Two joints of our robot arm are driven by belt from a small frameless motor. Please design the housing that holds the motor's parts in line. 240 a year.

Datum: the mounting face; forward is towards the pulley.

- Arm: a 64 mm hole with an 80 mm recess for your flange, and four M3 threads on a 70 mm circle. The motor must slide 1 mm either way to tension the belt.
- Stator: 50 mm across, 22 long, from -13.5 to 8.5 mm, glued in. Its windings stand out 4 mm at each end, 46.8 mm across. The rotor's gap is 0.6 mm.
- Front bearing: 10 x 26 x 8 mm, from 14 to 22 mm.
- Pulley: its hub starts at 30.5 mm on one joint and 27.5 on the other. The belt pulls 125 N sideways, at 43.5 mm at most.
- Rear shield: seats at -20 mm, 62 mm across, with a 50 mm spigot 2 mm long and three M2.5 screws on a 56 mm circle. Its bearing is centred at -21.5 mm.

With a rotor gap of only 0.6 mm, the stator's bore and the bearing's seat must share one axis. Both open to the rear, so they can be turned in the same chucking. A second chucking finishes the other end, and the holes are drilled on the mill.

The material is 6061-T6, which also leads the stator's heat into the arm. The stator sits in a 50.06 mm bore against a shoulder at 8.5 mm. A 2.5 mm lip in front of the 26 mm seat keeps the bearing in. The belt loads that bearing with 125 x 65 / 39.5 = 206 N.

The body is 62 mm across, which leaves the 1 mm of slide in its 64 mm hole. The 78 mm flange is 4 mm thick and needs 5 mm holes, so that the M3 screws allow the same slide. Their 5.5 mm heads hardly cover such a hole, so each gets a 9 mm washer. The 6 mm rear wall has room for the shield's M2.5 threads. The nose ends at 24 mm, at least 3.5 short of the pulley.

Seven screw holes hold it all together: without them the housing couldn't be fastened to the arm, nor the shield to the housing. Four 5 mm holes go through the flange on the 70 mm circle, at 45, 135, 225 and 315 degrees from the model's x axis, and three M2.5 threads, 5 mm deep, are in the rear face on the 56 mm circle, at 60, 180 and 300 degrees.

The model, in build123d:

```python
"""Large motor can."""

import math
from collections import defaultdict
from types import SimpleNamespace as Sizes
from build123d import *

MOTOR_50 = Sizes(od=50, stack=22, ends=4, gap_d=35, gap=0.6, bore=26, rim=1.6, slots=18)
MOTOR_40 = Sizes(od=40, stack=8, ends=3.6, gap_d=25.5, gap=0.4, bore=17, rim=1.5, slots=12)
LARGE = Sizes(name="Large", motor=MOTOR_50, od=62, flange=78, pcd=70, nose=24, back=-20, shield=8, shield_pcd=56, front=(10, 26, 8), rear=(8, 22, 7), tail=6, brake=(40, 25, 34, 3), tip=49)
SMALL = Sizes(name="Small", motor=MOTOR_40, od=52, flange=68, pcd=60, nose=7, back=-21, shield=7, shield_pcd=46, front=(6, 19, 6), rear=(5, 16, 5), tail=5, brake=(30, 20, 24, 2.5), tip=23)
for drive in (LARGE, SMALL):
    drive.bearing = drive.nose - 2 - drive.front[2]
    drive.stack = drive.bearing - 1.5 - drive.motor.ends - drive.motor.stack
    drive.brake_at, drive.rear_at = drive.back - drive.shield, drive.back + 2 - drive.rear[2]
    drive.encoder_at, drive.leads = drive.brake_at - drive.brake[1], drive.motor.od / 2 - 2.5
PITCH = {2.5: 0.45, 3: 0.5, 4: 0.7, 5: 0.8, 6: 1, 8: 1.25, 12: 1.75}
HOLES = defaultdict(list)
CUT = Mode.SUBTRACT
ON_END = (Align.CENTER, Align.CENTER, Align.MIN)


def turned(profile, edge=0.4):
    """Revolves radii and heights about z, and breaks the outside corners."""
    corners = list(zip(profile[-1:] + profile[:-1], profile, profile[1:] + profile[:1]))
    sense = sum(b[0] * c[1] - c[0] * b[1] for _, b, c in corners)
    with BuildSketch(Plane.XZ) as section:
        Polygon(*profile, align=None)
        for a, b, c in corners:
            before, after = math.dist(a, b), math.dist(b, c)
            turn = ((b[0] - a[0]) * (c[1] - b[1]) - (b[1] - a[1]) * (c[0] - b[0])) / before / after
            if edge and b[0] and turn * math.copysign(1, sense) > 0.99 and min(before, after) > 2.2 * edge:
                chamfer(section.vertices().sort_by_distance((*b, 0))[0], edge)
    revolve(section.sketch, Axis.Z)


def holes(piece, point=False):
    """Cuts the holes listed for this piece in HOLES. With point, blind holes run on at the tap drill's size."""
    kinds = defaultdict(list)
    for h in HOLES[piece]:
        kinds[h.d, h.deep, h.kind].append(Plane(h.at, z_dir=h.way))
    for (d, deep, kind), planes in kinds.items():
        with Locations(*planes):
            if kind == "cone":
                Cone(d / 2, 0, d / 2, align=ON_END, mode=CUT)
            else:
                Cylinder(d / 2, deep + 0.5 * (kind in ("clear", "tap", "ream")), align=ON_END, mode=CUT)
            if kind == "blind" and point:
                Cylinder((d - PITCH[d]) / 2, deep + 2 * PITCH[d], align=ON_END, mode=CUT)


d = LARGE

# Wide holes in the flange, so that the motor slides on its M3 screws to tension the belt; threads in the rear face for the shield
HOLES[d.name + " motor can"] += [Sizes(at=(Rot(0, 0, 45 + 90 * k) * Pos(d.pcd / 2, 0, 4)).position, way=(0, 0, -1), d=5, deep=4, kind="clear") for k in range(4)]
HOLES[d.name + " motor can"] += [Sizes(at=(Rot(0, 0, 60 + 120 * k) * Pos(d.shield_pcd / 2, 0, d.back)).position, way=(0, 0, 1), d=2.5, deep=5, kind="blind") for k in range(3)]

m, r, seat = d.motor, d.od / 2, d.front[1] / 2
with BuildPart() as part:
    turned([(m.od / 2 + 0.03, d.back), (r, d.back), (r, 0), (d.flange / 2, 0), (d.flange / 2, 4), (m.od / 2 + 3, 4), (m.od / 2 + 3, d.nose), (seat - 2.5, d.nose), (seat - 2.5, d.nose - 2), (seat, d.nose - 2),
            (seat, d.bearing), (m.od / 2 - m.rim + 0.4, d.bearing), (m.od / 2 - m.rim + 0.4, d.stack + m.stack), (m.od / 2 + 0.03, d.stack + m.stack)])
    holes(d.name + " motor can", point=True)

result = part.part
```
